Near either end of a palletizing robot's swing, this part, carried round by the turning gear housing, pushes a polyurethane buffer along a rod on the base; if the robot overruns, it presses the buffer against a fixed abutment. All heights are below the housing's top face: a Ø81 recess 6 mm deep leads into a Ø70 bore that ends at 90 mm, in cast aluminium; the column, bolted on top, covers the middle of the recess. The buffer stands from 98 to 208 mm, and a fixed sill that must be passed over begins at 174 mm. The worst blow, 4.6 kJ taken in about 44 mm, peaks near 2 × 4.6 / 0.044 = 210 kN sideways. One robot needs one, so 300 a year.

The blow bends the part where it leaves its bore. It meets the buffer from 98 mm to its tip at 166 mm, so the force acts at about 132 mm, 42 mm below the bore's mouth. That is 210 kN × 0.042 m = 8.8 kN m, or about 260 MPa in a Ø70 bar. Turned 42CrMo4 stands that; S235 would yield.

The tip passes 8 mm above the sill. The shank is Ø69.9 and slips in by hand. A Ø80 head, 5.8 mm thick, drops into the recess, and the column shuts it in with 0.2 mm to spare. No screw is needed, and none can shake loose.

The weak place is the aluminium: at the bore's mouth I estimate 7 × 210,000 / (70 × 84) = 250 MPa. It may set there, so the bore is inspected after a full-speed blow.

CAD program (build123d, mm):

```python
"""Stop pin."""

import math
from collections import namedtuple
from types import SimpleNamespace as Sizes
from build123d import *

Seat = namedtuple("Seat", "plane d depth lead", defaults=(1,))  # a round machined recess with its lead-in chamfer
Slot = namedtuple("Slot", "plane start end width depth lead", defaults=(0,))
Turned = namedtuple("Turned", "start outside inside", defaults=((),))  # steps along z as (diameter, up to z)
G_EIGHTH, G_THREE_EIGHTHS = 9.73, 16.66  # ISO 228 pipe threads
PITCH = {3: 0.5, 4: 0.7, 5: 0.8, 6: 1, 8: 1.25, 10: 1.5, 12: 1.75, 16: 2, 20: 2.5, 22: 1.5, 24: 3, G_EIGHTH: 0.907, G_THREE_EIGHTHS: 1.337}
CENTRE = [(0, 0)]


def polar(r, angle, about=(0, 0)):
    return about[0] + r * math.cos(math.radians(angle)), about[1] + r * math.sin(math.radians(angle))


def ring(count, circle, start=None, about=(0, 0)):
    return [polar(circle / 2, (180 / count if start is None else start) + 360 * k / count, about) for k in range(count)]


def behind(points):
    """The same points on a face that looks the other way."""
    return [(x, -y) for x, y in points]


FOOT_Z = 440
BASE_GEAR = Sizes(name="Base reducer", length=140, carrier=380, body=440, flange=500, case_bolts=(16, 470, 12), carrier_bolts=(range(15, 360, 30), 335, 16), dowel=(10, 24), bore=112, mouth=112, face_ring=119,
                  pins=52, pin_circle=372, pin=12, throw=2, journal=40, cam=64, module=2, sun=66, wheel=48, clocked=8)  # its case screws straddle the pinion
ARM_GEAR = Sizes(name="Arm reducer", length=140, carrier=250, body=284, flange=326, case_bolts=(24, 304, 12), dowel=(10, 24), bore=36, mouth=54, face_ring=80,
                 carrier_bolts=([quarter + angle for quarter in range(0, 360, 90) for angle in (-31.5, -16, 16, 31.5)], 215, 16),  # between the motor's screws
                 pins=52, pin_circle=244, pin=8, throw=1.5, journal=28, cam=44, module=1.5, sun=18, wheel=66, clocked=0)
WRIST_GEAR = Sizes(name="Wrist reducer", length=70, carrier=125, body=142, flange=166, case_bolts=(12, 154, 6), carrier_bolts=([*range(-60, 61, 30), *range(120, 241, 30)], 90, 8), dowel=(6, 16), bore=30, mouth=32, face_ring=105,
                   pins=40, pin_circle=122, pin=5, throw=0.9, journal=14, cam=22, module=1, sun=24, wheel=39, clocked=0)
for gear in (BASE_GEAR, ARM_GEAR, WRIST_GEAR):  # stations along the axis, from the carrier's face
    gear.unit = gear.length / 140
    gear.nose, gear.head, gear.chamber, gear.flange_z, gear.teeth_z = 12 * gear.unit, 28 * gear.unit, *((a * gear.unit, b * gear.unit) for a, b in ((46, 94), (96, 120), (141.5, 158)))
    gear.disc_t, gear.race = 24 * gear.unit - 0.7, gear.carrier - 42 * gear.unit
    gear.cranks, gear.baffle = ring(3, gear.module * (gear.sun + gear.wheel), 0), gear.module * (gear.sun + 2 * gear.wheel)


def spigot(d):
    """A large pilot that slips into its seat, about H8/f7."""
    return round(d - 0.07 - d / 4000, 2)


DECK_Z = FOOT_Z + 90
STOP_D = 70
STOP_HEAD = (80, 6)
STOP_TIP = DECK_Z + 44
GEAR_CASE_Z = (DECK_Z + BASE_GEAR.flange_z[1], DECK_Z + 182, DECK_Z + 210)  # rim, roof, top
STOP_PIN = Turned(STOP_TIP - GEAR_CASE_Z[2], [(spigot(STOP_D), -STOP_HEAD[1]), (STOP_HEAD[0], -0.2)])  # the column shuts its head in


def belt(circles, less=0):
    """The face inside an outline that wraps the circles, drawn in by less."""
    circles = [(Vector(x, y), r - less) for x, y, r in circles]
    runs = []
    for (a, ra), (b, rb) in zip(circles, circles[1:] + circles[:1]):
        way = (b - a).normalized().rotate(Axis.Z, math.degrees(math.asin((ra - rb) / (b - a).length)))
        out = Vector(way.Y, -way.X)
        runs.append((a + out * ra, b + out * rb, way))
    edges = []
    for (start, end, way), (following, _, _) in zip(runs, runs[1:] + runs[:1]):
        edges.append(Edge.make_line(start, end))
        if (following - end).length > 1e-6:
            edges.append(Edge.make_tangent_arc(end, way, following))
    return Face(Wire(edges))


def polygon(plane, points):
    return plane * Face(Wire.make_polygon(points))


def spun(points, mode=Mode.ADD):
    revolve(polygon(Plane.XZ, points), Axis.Z, mode=mode)


def drill_size(holes):
    return {"drill": holes.d, "ream": holes.d - 0.3, "tap": round(holes.d - PITCH.get(holes.d, 0), 1)}[holes.kind]


def drill_depth(holes):
    return holes.depth + (2 * PITCH[holes.d] if holes.kind == "tap" and not holes.through else 0)


def slot_face(ends, width):
    return belt([(*end, width / 2) for end in ends])


def slot(cut, mode=Mode.ADD):
    extrude(cut.plane * slot_face([cut.start, cut.end], cut.width), cut.depth, dir=-cut.plane.z_dir, mode=mode)


def machine(*features):
    """Cuts holes, seats and slots into the piece being built."""
    for cut in features:
        if isinstance(cut, Slot):
            slot(cut, Mode.SUBTRACT)
            if cut.lead:
                extrude(cut.plane.reverse() * slot_face(behind([cut.start, cut.end]), cut.width + 2 * cut.lead), cut.lead, taper=45, mode=Mode.SUBTRACT)
            continue
        r, points = cut.d / 2, getattr(cut, "points", CENTRE)
        mouth, foot = [(r, 0)], [(r, -cut.depth)]
        if isinstance(cut, Seat):
            mouth = [(r + cut.lead, 0), (r, -cut.lead)] if cut.lead else mouth
        else:
            if cut.sink:
                wide, deep = cut.sink[0] / 2, cut.sink[1]
                mouth = [(wide, 0), (wide, -deep), (r, -deep)] if deep else [(wide, 0), (r, r - wide)]
            if drill_depth(cut) > cut.depth:
                foot += [(drill_size(cut) / 2, -cut.depth), (drill_size(cut) / 2, -drill_depth(cut))]
        tool = Solid.revolve(polygon(Plane.XZ, [(0, 0), *mouth, *foot, (0, foot[-1][1])]), 360, Axis.Z)
        with Locations(cut.plane), Locations(*points):
            add(tool, mode=Mode.SUBTRACT)


def contour(start, steps, inside=False, edge=0.5):
    """The (r, z) corners of turned steps, with every standing edge chamfered."""
    way, points = -1 if inside else 1, []
    for k, (d, end) in enumerate(steps):
        r, begin = d / 2, steps[k - 1][1] if k else start
        first, last = (d and (not 0 <= j < len(steps) or way * (d - steps[j][0]) > 2 * edge) for j in (k - 1, k + 1))
        points += [(r - way * edge, begin), (r, begin + edge)] if first else [(r, begin)]
        points += [(r, end - edge), (r - way * edge, end)] if last else [(r, end)]
    return points


def turn(shape):
    bore = contour(shape.start, shape.inside or [(0, shape.outside[-1][1])], inside=True)
    spun(contour(shape.start, shape.outside) + bore[::-1])


def turned_piece(shape, *features):
    with BuildPart() as piece:
        turn(shape)
        machine(*features)
    return piece.part


result = turned_piece(STOP_PIN)
```
